With a drive's cover off, this part keeps hands from live parts behind it, and carries the controls. Origin: drive's middle, lower posts, plate's rear face.

- M4 posts: (±130, 0), (±130, 96), (±110, 357).
- Housing rim: z -74.5, inner walls x ±146.
- Cover's inner sides: lean in to x ±136.4 at the plate.
- Cover's screw channels, 20.7 across at the rim and 23.4 at the plate: x ±145, y 172 and 362.
- Capacitor brace: reaches x 140 at y 185 to 319, z -39 to -67.
- In front, M4: control unit (-87 ±24, 202 ±134); filter cover (-86 ±24, 19); cable clips (-119, -95 and -71, 43).
- Fan, 57 bore, holes 50 square: (70, 50). Its air returns near the top.
- Access: relay terminals x -48 to 34, up to y 43; ribbon socket (85, 96).
- Feed wires to the cards: tied behind the lower edge, through a 4 mm hole at (-58, -3).

It must be earthed. 4,000 a year.

An earthed steel sheet guards and screens at once. Galvanised steel 1.5 mm thick is laser cut and folded, which suits its many holes at one per drive.

Skirts 72.5 mm deep close both sides and the top end. The side skirts turn outward into toes at x ±141, which narrow the gap to the housing wall to about 5 mm. They are interrupted at the lower four posts, where ears reach out to the screws.

Notches 24 mm long free the cover's screw channels. On the right an arch 140 mm long and 35 high clears the capacitor brace.

Fourteen slots of 6 x 60 mm near the top return the fan's air. They offer about 50 cm², twice the fan's bore, yet stop a finger. Nine pressed-in M4 nuts hold the controls, the filter cover and the clips, so nobody has to reach behind. An open notch and a slot give access to the relay terminals and the ribbon socket.

The model, in CadQuery:

```python
"""Shield plate. Skirts down both sides and the top end keep hands off the link and the cards while the cover is off.

Here y counts from the drive's lower rim, so the lower posts stand at y 295. The solid's z starts at the plate's rear face,
but the constants named _Z are heights from the wall, where that face lies at 239.5.
"""

import cadquery as cq

WIDTH = 308
CLEAR = {3: 3.4, 4: 4.5, 5: 5.5, 6: 6.6}  # clearance holes
CLINCH = {4: (5.4, 7.9, 2), 5: (6.4, 8.7, 2), 6: (8.7, 11, 4)}  # clinch nuts: hole, body, height
SCREW_X = 145
SIDE_SCREWS = [(s * SCREW_X, 277 + 190 * k) for k in range(3) for s in (-1, 1)]
MAINS_X = -84
KEYPAD_AT = (-87, 546.5)
MODULE_Y = 325
MIXING_FAN = dict(side=60, depth=25, pitch=50, flange=4, bore=57, hub=31, blades=7, arms=3, arm=3)
MIXING_FAN_AT = (70, 345)
GATE_SOCKET = (55, 26)
CHOKE_AT = (MAINS_X, 547)
BANK_AT = (57, CHOKE_AT[1])
PLATE_Z = 163
SHEET_T = 1.5
FILTER_COVER_X = -86
FILTER_COVER_SCREWS = [(FILTER_COVER_X + s * 24, 314) for s in (-1, 1)]
TIE_HOLE = 4
SHIELD_TIE = (-58, 292)
TRAY_TOP = PLATE_Z + SHEET_T
TRAY_POSTS, TRAY_EAR_W = [(s * 130, y) for y in (295, 391) for s in (-1, 1)], 16
SHIELD_POSTS = [(s * 110, 652) for s in (-1, 1)]
POWER_CARD_AT = (35, 343)
POWER_SOCKETS = {"J1": (-62, 47), "J2": (50, 48), "J3": (79, MODULE_Y + GATE_SOCKET[1] - POWER_CARD_AT[1]),  # link, control card, gate board
                 "J4": (18, -49), "J5": (34, -49), "J6": (50, -49), "J7": (81, -27), "J8": (-11, -28),  # sensors, fans
                 "J9": (-11, -49), "J10": (-23, -48), "J11": (-68, -22), "J12": (-68, -43)}  # inrush board, 24 V back-up, relays
SHIELD_RISE = 75
SHIELD_Z = TRAY_TOP + SHIELD_RISE
SHIELD_Y, SHIELD_HALF, SHIELD_EAR = (287, 662), 130.5, 135.5
SKIRT_Z, SKIRT_TOE = 167, 141  # the shield's skirts end in toes that close the gap to the chassis lip
SKIRT_Y, CARD_SKIRT_Y = (402, 657), (306, 380)
SKIRT_NOTCH, SKIRT_ARCH = (24, 4), (140, 35)  # length and height: at the cover's screws, and over the capacitor brace
SHIELD_NOTCH, RIBBON_SLOT = (-48, 34, 275, 338), (44, 18)  # over the relay terminals, and over the control ribbon's socket
SHIELD_VENTS, SHIELD_VENT = [(-35 + 10 * k, 617) for k in range(14)], (6, 60)  # the mixing fan's air returns here, past link plates and cans
SCREEN_CLIPS = [(KEYPAD_AT[0] - 8 + 24 * k, 338) for k in (-1, 0, 1)]
CARRIER_AT = (KEYPAD_AT[0], 497)
CARRIER_SCREWS = [(x, y) for x in (-24, 24) for y in (-134, 134)]


def shifted(points, by):
    return [(x + by[0], y + by[1]) for x, y in points]


def square(pitch):
    return [(a * pitch / 2, b * pitch / 2) for a in (-1, 1) for b in (-1, 1)]


def pads(points, width, height, radius):
    return cq.Sketch().push(points).rect(width, height).reset().vertices().fillet(radius).reset()


def discs(points, diameter):
    """Cutters for round holes in the flat of the shield."""
    return cq.Workplane("XY").pushPoints(points).circle(diameter / 2).extrude(SHEET_T)


def slots(points, width, height, radius):
    """Rounded plates as thick as the sheet: cutters for openings in the flat of the shield, and its ears."""
    return cq.Workplane("XY").placeSketch(pads(points, width, height, radius)).extrude(SHEET_T)


def both_sides(half):
    """A symmetric outline from the corners of one half."""
    return [*half, *((-u, v) for u, v in half[::-1])]


def bent(points, thickness, radius=None):
    """Section of bent sheet. The points follow one face, and the metal lies to their left."""
    radius = radius or thickness
    near = [cq.Vector(*p) for p in points]
    ways = [(b - a).normalized() for a, b in zip(near, near[1:])]
    lefts = [cq.Vector(-w.y, w.x) for w in ways]
    far = [p + (a + b) * (thickness / (1 + a.dot(b))) for p, a, b in zip(near, [lefts[0], *lefts], [*lefts, lefts[-1]])]
    sketch = cq.Sketch().polygon([*near, *far[::-1], near[0]])
    for k in range(1, len(near) - 1):
        inner, outer = (far[k], near[k]) if ways[k - 1].cross(ways[k]).z > 0 else (near[k], far[k])
        for corner, r in ((inner, radius), (outer, radius + thickness)):
            sketch = sketch.reset().vertices(cq.selectors.NearestToPointSelector(corner.toTuple())).fillet(r)
    return sketch.reset()


MIXING_FAN_SCREWS = shifted(square(MIXING_FAN["pitch"]), MIXING_FAN_AT)
SHIELD_NUTS = shifted(CARRIER_SCREWS, CARRIER_AT) + FILTER_COVER_SCREWS + SCREEN_CLIPS

(low, high), sole, flat = SHIELD_Y, SKIRT_Z - SHIELD_Z, SHIELD_HALF - 2 * SHEET_T
hat = both_sides([(-SKIRT_TOE, sole), (-SHIELD_HALF, sole), (-SHIELD_HALF, 0)])

# long skirts, notched on both sides and arched on one
notches = (
    cq.Workplane("YZ")
    .placeSketch(pads([(y, sole) for _, y in SIDE_SCREWS[2::2]], SKIRT_NOTCH[0], 2 * SKIRT_NOTCH[1], 0.5))
    .extrude(WIDTH, both=True)
)
arch = (
    cq.Workplane("YZ")
    .placeSketch(pads([(BANK_AT[1], sole)], SKIRT_ARCH[0], 2 * SKIRT_ARCH[1], 3))
    .extrude(WIDTH)
)
skirts = (
    cq.Workplane("XZ", origin=(0, SKIRT_Y[1], 0))
    .placeSketch(bent(hat, SHEET_T))
    .extrude(SKIRT_Y[1] - SKIRT_Y[0])
    .cut(notches)
    .cut(arch)
)

# flat with the top end's skirt, skirts beside the cards, and ears
top = (
    cq.Workplane("YZ")
    .placeSketch(bent([(low, 0), (high, 0), (high, sole)], SHEET_T))
    .extrude(flat, both=True)
)
card_skirts = (
    cq.Workplane("XZ", origin=(0, CARD_SKIRT_Y[1], 0))
    .placeSketch(bent(hat, SHEET_T))
    .extrude(CARD_SKIRT_Y[1] - CARD_SKIRT_Y[0])
)
ears = slots([(0, y) for _, y in TRAY_POSTS[::2]], 2 * SHIELD_EAR, TRAY_EAR_W, 3)

x0, x1, y0, y1 = SHIELD_NOTCH
shield = (
    skirts.union(top)
    .union(card_skirts)
    .union(ears)
    .cut(slots([((x0 + x1) / 2, (y0 + y1) / 2)], x1 - x0, y1 - y0, 6))
    .cut(slots(shifted([POWER_SOCKETS["J2"]], POWER_CARD_AT), *RIBBON_SLOT, 3))
    .cut(discs([SHIELD_TIE], TIE_HOLE))
    .cut(slots(SHIELD_VENTS, *SHIELD_VENT, 2))
    .cut(discs([MIXING_FAN_AT], MIXING_FAN["bore"]))
    .cut(discs(MIXING_FAN_SCREWS, CLEAR[5]))
    .cut(discs(TRAY_POSTS + SHIELD_POSTS, CLEAR[4]))
    .cut(discs(SHIELD_NUTS, CLINCH[4][0]))
)

result = shield
```
